A robot's ankle servo lies on its broad side above the foot plate, and this part ties the two together, in one form for left and right feet, 1,000 a year. From the output axis, which runs fore and aft, the case reaches 10 mm inward, 30 mm outward and 10 mm down, and is 39 mm between its end faces; 20 mm outward of the axis lies the middle of its pilots for 2 mm screws, three on a 14 mm circle in one face and four on a 15 mm square in the other, and flush M3 screws come up through the foot 5 mm inward and 25 mm outward, 5 mm fore and aft of the middle, each locked by a nut 2.4 mm high. Outside each end face a 13 mm boss stands up to 2 mm proud and a 20 mm disc turns 2.5 mm off, its screw tips sweeping a radius of 8.5 mm, and the joint can put 1.5 N m on the case.

The servo should sit low, so it rests on the four lock nuts: 2 mm of web and 2.4 mm of nut put its axis 14.4 mm above the foot. The web's holes are tapped M3.

The cheeks are only 10 mm high, enough for the lowest pilots: one in one face, two in the other. Each cheek has all three holes, so one piece fits either foot. The two rear screws are 15 mm apart and take 1500 / 15 = 100 N each. Their holes are 2.05 mm, so they locate like dowels and the torque doesn't depend on friction.

Such low cheeks can't spring to fit, so the 2 mm 5052-H32 blank is folded over a mandrel, 39.1 mm inside for the 39 mm case. The cheek holes lie close to the bends and are drilled afterwards. The relief comes closer still, to 0.9 mm, so it is milled after folding too.

A 19 mm round relief clears the boss, and the disc screws' tips by 1 mm.

The model, in CadQuery:

```python
"""Side bracket. y = 0 lies under the servo's output."""

import cadquery as cq

SHEET = 2
BEND_R = 2
SCREW_CIRCLE = 14
WEB_PITCH = 10  # between the foot screws, fore and aft; they also lie half of this inward of the foot's rows
M3 = 3
CASE_L = 40
CASE_W = 20
CASE_H = 39
CASE_AXIS = 10  # output from the near end
CASE_MID = CASE_L / 2 - CASE_AXIS
CASE_MOUNT = 20  # middle of the mounting holes from the output
CASE_SQUARE = 15  # the four holes of the rear cover
HOLDER_SPAN = CASE_H + 2 * SHEET
NUT_H = 2.4
SIDE_H, SIDE_CORNER = 10, 1
SIDE_PLAY = 0.1  # these low cheeks can't be sprung, so they are folded over a mandrel, which holds the inside to 0.05
SIDE_FIT = 2.05  # the screws fit these holes like dowels, so the ankle's torque doesn't hang on friction
SIDE_SPAN = HOLDER_SPAN + SIDE_PLAY
SIDE_AXIS = SHEET + NUT_H + CASE_W / 2  # the servo lies on the four nuts of the foot screws
SIDE_RELIEF = 19  # clears the servo's bosses, and the disc screws' tips by 1
FOOT_ROW = 15  # the foot's two rows of holes, from the foot's centre line; the output stands over the inner row
CROSS = [(SCREW_CIRCLE / 2, 0), (0, SCREW_CIRCLE / 2), (-SCREW_CIRCLE / 2, 0), (0, -SCREW_CIRCLE / 2)]
FRONT_HOLES = [(CASE_MOUNT + x, y) for x, y in CROSS if x >= 0]
REAR_HOLES = [(CASE_MOUNT + i * CASE_SQUARE / 2, j * CASE_SQUARE / 2) for i in (-1, 1) for j in (-1, 1)]
SIDE_CHEEK_HOLES = [(x, SIDE_AXIS + y) for x, y in FRONT_HOLES + REAR_HOLES if y < 0]  # both cheeks alike: one piece serves both feet
SIDE_WEB_HOLES = [(x, row - WEB_PITCH / 2) for x in (-WEB_PITCH / 2, WEB_PITCH / 2) for row in (0, 2 * FOOT_ROW)]


def u_channel(span, height, length):
    """A U on z = 0, open upward, running along y."""
    centered = (True, True, False)
    outside = cq.Workplane().box(span, length, height, centered=centered).edges("|Y and <Z").fillet(BEND_R + SHEET)
    inside = (
        cq.Workplane(origin=(0, 0, SHEET))
        .box(span - 2 * SHEET, length, height, centered=centered)
        .edges("|Y and <Z")
        .fillet(BEND_R)
    )
    return outside.cut(inside)


bracket = (
    u_channel(SIDE_SPAN, SIDE_H, CASE_L)
    .translate((0, CASE_MID, 0))
    .edges("|X and >Z")
    .fillet(SIDE_CORNER)
)
cheek_holes = (
    cq.Workplane("YZ")
    .pushPoints([(0, SIDE_AXIS)])
    .circle(SIDE_RELIEF / 2)
    .pushPoints(SIDE_CHEEK_HOLES)
    .circle(SIDE_FIT / 2)
    .extrude(SIDE_SPAN, both=True)
)
web_holes = (
    cq.Workplane()
    .pushPoints(SIDE_WEB_HOLES)
    .circle(M3 / 2)  # tapped M3; a nut over each thread locks the screw
    .extrude(SHEET)
)

result = bracket.cut(cheek_holes).cut(web_holes)
```
